- Holds the pack under a toy drone's belly and carries the camera mount.
- Datum: belly face z = 0, hull centre, x to the tail.
- Belly fixings for 2 × 8 mm screws at (-56, ±23) and (3, ±23).
- Pack: up to 72 × 35 × 19 mm, 75 g, slides in from the tail and is gripped by finger and thumb. Foam pads fill the slack.
- Door: closes at x = 38.15 and swings on two 1.7 mm screws along y at x = 32, z = -23.8. Its knuckles lie 7 to 13 mm either side of centre. Its sprung finger runs 20.9 mm out on the +y side and hooks at x = 19.4, z = -10 to -20.
- Camera mount plate: 1.5 mm thick, top face at z = -26, 2 × 6 mm screws from below at (13, 0) and (-9, 0); 40 g with the camera.
- A 31 mm aerial enters at (-47, 12) and needs room clear of the pack, behind nothing that blocks radio.
- Landings at 5 g.
- 30,000 a year.

It is a box open at the top and the tail, so ABS moulding suits it: a core forms the inside and shuts off the open end. Walls are 1.2 mm.

A cross rib at x = -35 stops the pack and leaves a bay 73 mm long and 20 mm high. The tray runs on to x = -76, and that nose is the aerial's room.

Both side walls are notched at the mouth, 11 mm long and 16 mm deep, so that fingers reach the pack. The floor there has a lead-in.

Two lugs under the floor carry the door's pivot, just outside its knuckles. A vertical rib on the +y wall gives the door's finger its edge. The pivot holes are the only features that need slides.

Two bosses reach down to z = -26 for the camera mount. Their screw holes end inside the floor, under 1 mm of plastic, and a 6 mm screw through the 1.5 mm plate stops 0.5 mm short of the hole's end. An 8 mm screw, like those that hold the tray to the belly, could break through and stand 0.5 mm into the pack's bay, so only 6 mm screws may go in here.

CAD program (build123d, mm):

```python
"""Battery tray. Here the belly face is at z = -15: add 15 to get the brief's heights."""

import math
from build123d import *

DRAFT = 1
SMALL_CLEAR = 1.9
SCREW_CLEAR = 2.2
SCREW_PILOT = 1.6
BOSS = 4.4
BELLY = -15
PACK_X = 3
TRAY_FRONT, TRAY_REAR, TRAY_HALF, TRAY_BOTTOM, TRAY_WALL = -76, 38, 19.4, -36.2, 1.2
PACK_STOP = -35
FINGER_NOTCH = (11, 16)  # in both walls at the mouth: length and depth
TRAY_SCREWS = [(-56, 23), (PACK_X, 23)]
DOOR_PIVOT = (32, -38.8)
DOOR_EAR = (13.2, 15.2)
CATCH_X = 19.5
CATCH_BITE = 1.2
MOUNT_X = 2
MOUNT_THICK = 1.5
MOUNT_Z = -42.5
MOUNT_SCREW_X = 11


def lean(height, draft=DRAFT):
    return abs(height) * math.tan(math.radians(draft))


def post(d, root, tip, at=(0, 0), draft=DRAFT):
    """A boss, or the hole of a core pin, along z: d across at its tip, wider at its root."""
    plane = Plane((*at, root), z_dir=(0, 0, tip - root))
    if not draft:
        return Solid.make_cylinder(d / 2, abs(tip - root), plane)
    return Solid.make_cone(d / 2 + lean(tip - root, draft), d / 2, abs(tip - root), plane)


def rod(d, start, end):
    way = Vector(end) - Vector(start)
    return Solid.make_cylinder(d / 2, way.length, Plane(start, z_dir=way))


def brick(x0, x1, y0, y1, z0, z1):
    return Solid.make_box(abs(x1 - x0), abs(y1 - y0), abs(z1 - z0), Plane((min(x0, x1), min(y0, y1), min(z0, z1))))


def frame(x0, x1, y0, y1, z, r=0, inset=0):
    """A level rectangle with round corners."""
    (x0, x1), (y0, y1) = sorted((x0, x1)), sorted((y0, y1))
    wire = Wire.make_polygon([(x0 + inset, y0 + inset, z), (x1 - inset, y0 + inset, z), (x1 - inset, y1 - inset, z), (x0 + inset, y1 - inset, z)])
    return Face(wire).fillet_2d(r - inset, Face(wire).vertices()).outer_wire() if r else wire


def pad(x0, x1, y0, y1, root, tip, r=0, draft=DRAFT):
    """A block, rib or pocket along z: these sizes at its root, narrower at its tip."""
    return Solid.make_loft([frame(x0, x1, y0, y1, root, r), frame(x0, x1, y0, y1, tip, r, lean(tip - root, draft))], ruled=True)


def pairs(spots):
    """These places and their mirror images across the centre plane."""
    return [(x, s * y) for x, y in spots for s in (-1, 1)]


def tray_mouth():
    """The open end: a lead-in on the floor, and a notch in each wall through which finger and thumb grip the pack."""
    inner, floor, (length, deep) = TRAY_HALF - TRAY_WALL, TRAY_BOTTOM + TRAY_WALL, FINGER_NOTCH
    lead_in = Pos(TRAY_REAR - 2, 0, floor) * Rot(0, 15, 0) * brick(0, 2.4, 0.6 - inner, inner - 0.6, 0, 1)
    return pad(TRAY_REAR - 3, TRAY_REAR + 1.2, -inner, inner, BELLY, floor).fuse(lead_in, pad(TRAY_REAR - length, TRAY_REAR + 1.2, -TRAY_HALF - 1, TRAY_HALF + 1, BELLY, BELLY - deep))


def pivot_hole(d, y0, y1):
    return rod(d, (DOOR_PIVOT[0], y0, DOOR_PIVOT[1]), (DOOR_PIVOT[0], y1, DOOR_PIVOT[1]))


def lug(x, half, y0, y1, root, axis):
    """A lug that hangs from root, with bevelled corners round an axis along y."""
    slim, way = lean(axis - root, 0.7), math.copysign(1, axis - root)
    rows = ((root, half + slim, 0), (axis + way * 0.42 * half, half + slim, slim), (axis + way * half, 0.42 * half + slim, slim + lean(half, 0.7)))
    return Solid.make_loft([frame(x - w, x + w, y0, y1, z, inset=i) for z, w, i in rows], ruled=True)


MOUNT_SCREWS = [(MOUNT_X + s * MOUNT_SCREW_X, 0) for s in (-1, 1)]
CATCH_Y = TRAY_HALF + CATCH_BITE + 0.3

floor, inner = TRAY_BOTTOM + TRAY_WALL, TRAY_HALF - TRAY_WALL
with BuildPart() as tray:
    add(pad(TRAY_FRONT, TRAY_REAR + 8, -TRAY_HALF, TRAY_HALF, BELLY, TRAY_BOTTOM, 6))
    add(Pos(TRAY_REAR, 0, BELLY) * Rot(0, DRAFT, 0) * brick(0, 20, -30, 30, -30, 5), mode=Mode.SUBTRACT)
    add(pad(TRAY_FRONT + TRAY_WALL, TRAY_REAR + 8, -inner, inner, BELLY, floor, 6 - TRAY_WALL), mode=Mode.SUBTRACT)
    add(tray_mouth(), mode=Mode.SUBTRACT)
    add(pad(PACK_STOP - 1.5, PACK_STOP, -inner - 0.4, inner + 0.4, floor, BELLY - 4, draft=0.7))  # the pack's stop
    with BuildSketch(Plane.XY.offset(BELLY)):
        with Locations(pairs([(x, y - 0.5) for x, y in TRAY_SCREWS])):
            RectangleRounded(7, 7.4, 1)
        with Locations(pairs(TRAY_SCREWS)):
            Circle(SCREW_CLEAR / 2, mode=Mode.SUBTRACT)
    extrude(amount=-1.6)
    add(pad(CATCH_X - 0.1, CATCH_X + 2, inner + 0.3, CATCH_Y - 0.05, BELLY, TRAY_BOTTOM + 0.3, draft=0.55))  # the door's catch
    add([lug(DOOR_PIVOT[0], 2.2, s * DOOR_EAR[0], s * DOOR_EAR[1], TRAY_BOTTOM, DOOR_PIVOT[1]) for s in (-1, 1)])
    add(pivot_hole(SMALL_CLEAR, -TRAY_HALF, TRAY_HALF), mode=Mode.SUBTRACT)
    add([post(BOSS + 0.4, TRAY_BOTTOM, MOUNT_Z + MOUNT_THICK, at) for at in MOUNT_SCREWS])
    add([post(SCREW_PILOT - 0.05, MOUNT_Z, floor - 1, at, 0.7) for at in MOUNT_SCREWS], mode=Mode.SUBTRACT)

result = tray.part
```
